Between a drone's battery and the metal plate that it is strapped to, something must stop the pack from sliding and keep the plate's edges off its thin film. The pack measures 60 x 24 mm, weighs 51 g and lies across a plate 31 mm wide; landings press it down with 5 N. Centred under it the plate has a window of 23 x 18 mm, and the strap's slots begin 11.75 mm ahead of and behind that centre. A thousand are needed each year.

Grip and a little softness call for rubber, and a flat piece with an adhesive back needs no fastener. I cut it from sheet on a steel-rule die.

It has to bridge the plate's window and stick to the rim. At 28 x 22 mm it overlaps the window by 2.5 mm at the sides and 2 mm at front and rear. It ends 0.75 mm short of the strap's slots, so the strap doesn't catch it, and 1.5 mm inside the plate's sides. A thickness of 1 mm lifts the pack clear of those edges, where it overhangs, and adds less than a gram. Corners of 2 mm radius are slower to peel than sharp ones.

The part in CadQuery (millimetres):

```python
"""Pad."""

import cadquery as cq

PAD = (28, 22, 1)
PAD_R = 2

result = (
    cq.Workplane("XY")
    .box(*PAD, centered=(True, True, False))
    .edges("|Z")
    .fillet(PAD_R)
)
```
